The flight controller of a spraying drone must not feel the rotors, which shake the frame at 47 Hz in hover. It rides on four soft mounts of 0.5 N/mm each, and this part is its floor.

From the part's centre, the mounts' M3 screws are at (±26, ±36). The same screws clamp the board and its cover from above. The cover's foot measures 71.2 × 85.2 mm with 5 mm corners, and is sealed to the floor all round. Board, cover and small parts weigh about 59 g together.

Aim for a natural frequency of about 20 Hz. The air is damp and may carry pesticide. One per drone, 2,000 a year.

The useful property here is weight. Four mounts give 2,000 N/m, so 20 Hz calls for 2,000 / (2π × 20)² = 0.127 kg. The controller brings 59 g, and the floor has to supply the rest.

Stainless sheet 1.5 mm thick in the cover's outline weighs about 71 g. That makes 130 g and 19.7 Hz, and the mounts then pass roughly a fifth of the 47 Hz shake. Aluminium of the same thickness would weigh some 24 g. The frequency would rise to about 25 Hz, and nearly twice as much shake would get through.

Stainless steel also needs no coating in damp air. The part is a laser-cut blank with 5 mm corners and four 3.4 mm holes. It matches the cover's foot exactly, so the sealant has a full edge to lie on.

The part in CadQuery (millimetres):

```python
"""Flight plate."""

import cadquery as cq

CLEAR = {3: 3.4, 4: 4.5, 5: 5.5, 6: 6.6}
FLIGHT_SIZE = (60, 80)
FLIGHT_HOLES = (26, 36)
FLIGHT_PLATE = 1.5
SIDES = (-1, 1)


def four_corners(half):
    return [(x * half[0], y * half[1]) for x in SIDES for y in SIDES]


FLIGHT_HALF = (FLIGHT_SIZE[0] / 2 + 5.6, FLIGHT_SIZE[1] / 2 + 2.6)


def make_flight_plate():
    """The floor of the flight controller. With it, 130 g ride on four dampers, at 20 Hz."""
    return (
        cq.Workplane("XY")
        .rect(2 * FLIGHT_HALF[0], 2 * FLIGHT_HALF[1])
        .extrude(FLIGHT_PLATE)
        .edges("|Z")
        .fillet(5)
        .faces(">Z")
        .workplane(origin=(0, 0, FLIGHT_PLATE))
        .pushPoints(four_corners(FLIGHT_HOLES))
        .hole(CLEAR[3])
    )


result = make_flight_plate()
```
